- Closes a sealed charger module, with 400 V parts and radio inside, and holds its socket against a tug on the locked plug. Outdoors; 100,000 a year.
- Datum (x, y, z), mm: centre line, charger's foot, wall.
- Rear half: joint z 49, corners (±72, 212), (±72, 57.5), (0, 1.4, R43), foam seal; screws (±51, 35.5), (±76.5, 118), (±48, 216.5).
- Socket: rim centre (0, 27, 88), facing 45° down; barrel R28.3, flat 21.3 above axis. Gasketed flange; two 5.4 collars, 34.2 either side, bear 16.2 behind the rim, with 3.5 mm screws. Tug 250 N.
- Control board: front z 91.6, screws (±20, 112), (±40, 198).
- Light guide 59 × 2.1, y 155.5; touch spring, 7 inside, y 194; aerial 25 × 25, y 100; membrane 10 at (24, 132); display 9 × 30, left flank, y 140, z 67.
- Cover: inside z 103.5, sloping back 35° beyond lines (62, 256) to (17, 49).

A tug must press the socket against this shell, not pull on screws. So the nose is a flat wall at 45°, and the socket's flange lies behind it. The opening is 0.2 mm larger than the barrel all round.

The two collars take 125 N each on about 8.5 mm² of contact, or 15 MPa. Bending beside the screws is worse: I estimate up to 35 MPa, against a yield near 60. A brief tug should pass, but a lasting one may make the wall creep; this has to be tested.

PC V0 is used because live parts lie inside and radio has to get out. It is injection moulded with 2.2 mm walls. The front is at z 102.5, 1 mm behind the cover, and follows its slopes.

A flange 3 mm wide and 2.5 mm thick closes on the foam, with the screws in ears outside it. Bosses hang from the roof to the control board. The light guide, membrane and display each get an opening; the touch spring sits round a pip.

CAD program (CadQuery, mm):

```python
"""Front shell."""

from math import radians, tan
import cadquery as cq

HEIGHT = 256
DEPTH = 106
DRAFT = 1
DEEP_DRAFT = 1.5
RIB_DRAFT = 0.6
PILOT_29 = 2.3
CLEAR_29 = 3.2
CLEAR_35 = 3.8
CREASE_TOP, CREASE_FOOT = cq.Vector(62.5, HEIGHT, DEPTH), cq.Vector(17.5, 49, DEPTH)
CREASE = CREASE_TOP - CREASE_FOOT
FACET_SLOPE = 35
FACET = cq.Plane(CREASE_TOP, CREASE, cq.Vector(1, 0, -tan(radians(FACET_SLOPE))).cross(CREASE))
VEE_APEX = -6
VEE_ANGLE = 32.5
KEEL_R = 46
CHEEK_R = 39
BROW_R = 11
LIGHT_Y = 155.5
LIGHT_L = 59
LIGHT_W = 2
TOUCH_Y = 194
SHELL = 2.2
SHELL_INSET = 3.5
SEAM = 49
FLANGE = 3
FLANGE_T = 2.5
ROOF = DEPTH - SHELL_INSET - SHELL
MODULE_X, MODULE_TOP = 72, 212
MODULE = [(0, 1.4, 43), (MODULE_X, 57.5, 8), (MODULE_X, MODULE_TOP, 8)]
SHELL_SCREWS = [(s * x, y) for s in (-1, 1) for x, y in ((51, 35.5), (76.5, 118), (48, 216.5))]
BOARD_T = 1.6
CONTROL_Z = 90
CONTROL_TOP = CONTROL_Z + BOARD_T
CONTROL_SCREWS = [(-20, 112), (20, 112), (-40, 198), (40, 198)]
BREATHER = (24, 132)
DISPLAY = cq.Location((-MODULE_X, 140, SEAM), (0, 1, 0), DEEP_DRAFT) * cq.Location((0, 0, 18), (0, 1, 0), -90)  # read at a slant through a window in the cover's left side
SOCKET = cq.Plane((0, 27, 88), (1, 0, 0), (0, -1, 1))
WELL_R = 25.9
WELL_FLAT = 18.9
BARREL = 2.4
NOSE = 14
EAR_X = 34.2
SOCKET_EARS = [(-EAR_X, 0), (EAR_X, 0)]


def front(z):
    return cq.Workplane("XY", origin=(0, 0, z))


def both(half):
    return half + [(-x, y, r) for x, y, r in reversed(half) if x]


def rounded(corners, inset=0):
    wire = cq.Wire.makePolygon([cq.Vector(x, y, 0) for x, y, _ in corners], close=True)
    for x, y, r in corners:
        if r:
            corner = min(wire.Vertices(), key=lambda v: (v.Center() - cq.Vector(x, y, 0)).Length)
            wire = wire.fillet2D(r, [corner])
    if inset:
        wire = wire.offset2D(-inset, "intersection")[0]
    return cq.Sketch().face(wire)


def beyond(plane, offset):
    """All that lies past the plane, moved so far along its normal."""
    return cq.Workplane(plane).workplane(offset=offset).rect(900, 900).extrude(450)


def post(points, d, z0, z1):
    """Drafted bosses or cored holes, d across at z0 and narrowing toward z1."""
    height = abs(z1 - z0)
    cone = cq.Solid.makeCone(
        d / 2,
        d / 2 - height * tan(radians(RIB_DRAFT)),
        height,
        cq.Vector(0, 0, 0),
        cq.Vector(0, 0, 1 if z1 > z0 else -1),
    )
    return front(z0).pushPoints(points).eachpoint(lambda loc: cone.moved(loc))


def bore(points, d, z0, z1):
    return front(z0).pushPoints(points).circle(d / 2).extrude(z1 - z0)


def vee(x):
    return VEE_APEX + abs(x) * tan(radians(VEE_ANGLE))


def dee(more):
    """The outline of the Type 2 well, larger all round by so much."""
    r = WELL_R + more
    return cq.Sketch().circle(r).push([(0, WELL_FLAT + more + r)]).rect(2 * r, 2 * r, mode="s").reset()


def shield(inset):
    """All that lies so far under the cover's face: front, facets, cheeks, keel and nose."""
    nose = SOCKET.toWorldCoords((0, 0, -inset))
    rise = nose.z - nose.y
    plan = rounded([(0, VEE_APEX, KEEL_R), (120, vee(120), 0), (120, 285, 0), (-40, 285, 0), (-40, vee(40), 0)], inset)
    profile = rounded([(-rise, 0, 0), (290, 0, 0), (290, DEPTH - inset, 0), (DEPTH - inset - rise, DEPTH - inset, BROW_R - inset)])
    return (
        front(0)
        .placeSketch(plan)
        .extrude(200, taper=DEEP_DRAFT)
        .cut(beyond(FACET, -inset))
        .faces(cq.selectors.ParallelDirSelector(FACET.zDir))
        .edges()
        .sort(lambda edge: edge.Center().y)[:3]
        .fillet(CHEEK_R - inset)
        .intersect(cq.Workplane("YZ").placeSketch(profile).extrude(125))
        .mirror("YZ", union=True)
    )


def seam_flange():
    return (
        front(SEAM)
        .placeSketch(rounded(both(MODULE), -FLANGE))
        .extrude(-1)
        .pushPoints(SHELL_SCREWS)
        .circle(3.4)
        .extrude(-1)
        .faces(">Z")
        .wires()
        .toPending()
        .offset2D(4)  # blends the ears into the flange
        .offset2D(-4)
        .extrude(FLANGE_T, taper=DRAFT, combine=False)
    )


def flange_root(shell):
    ring = shell.faces("|Z").faces(">Z[1]").val()
    return [edge for wire in ring.innerWires() for edge in wire.Edges()]


def off_seam(edge):
    return all(abs(end.Center().z - SEAM) > 0.1 for end in edge.Vertices())


def front_body(inset):
    return (
        front(SEAM)
        .placeSketch(rounded(both(MODULE), inset))
        .extrude(DEPTH - SEAM, taper=DEEP_DRAFT)
        .cut(beyond(SOCKET, -NOSE - inset))
        .intersect(shield(SHELL_INSET + inset))
        .edges()
        .filter(off_seam)
        .fillet(1.5 * SHELL - inset)
    )


def nose_openings():
    ears = cq.Sketch().push(SOCKET_EARS).rect(CLEAR_35, CLEAR_35).reset().vertices().fillet(0.7).reset()
    return (
        cq.Workplane(SOCKET)
        .workplane(offset=-NOSE - SHELL)
        .placeSketch(dee(BARREL + 0.2), ears)
        .extrude(SHELL)
    )


shell = front_body(0).union(seam_flange())
shell = shell.newObject(flange_root(shell)).fillet(SHELL / 2)
shell = (
    shell.cut(front_body(SHELL))
    .cut(bore(SHELL_SCREWS, CLEAR_29, SEAM, SEAM + FLANGE_T))
    .union(post(CONTROL_SCREWS, 6.2, ROOF, CONTROL_TOP))
    .cut(post(CONTROL_SCREWS, PILOT_29, CONTROL_TOP, ROOF))
    .union(post([(0, TOUCH_Y)], 6.6, ROOF, ROOF - 2))  # seat of the touch spring
    .cut(bore([(0, TOUCH_Y)], 4, ROOF - 2, ROOF))
    .cut(bore([BREATHER], 4, ROOF, ROOF + SHELL))
    .cut(front(ROOF).center(0, LIGHT_Y).slot2D(LIGHT_L + 0.3, LIGHT_W + 0.3, 90).extrude(SHELL))
    .cut(nose_openings())
    .cut(cq.Workplane(cq.Plane(DISPLAY)).box(9.3, 30.3, 2 * SHELL + 1))
)

result = shell
```
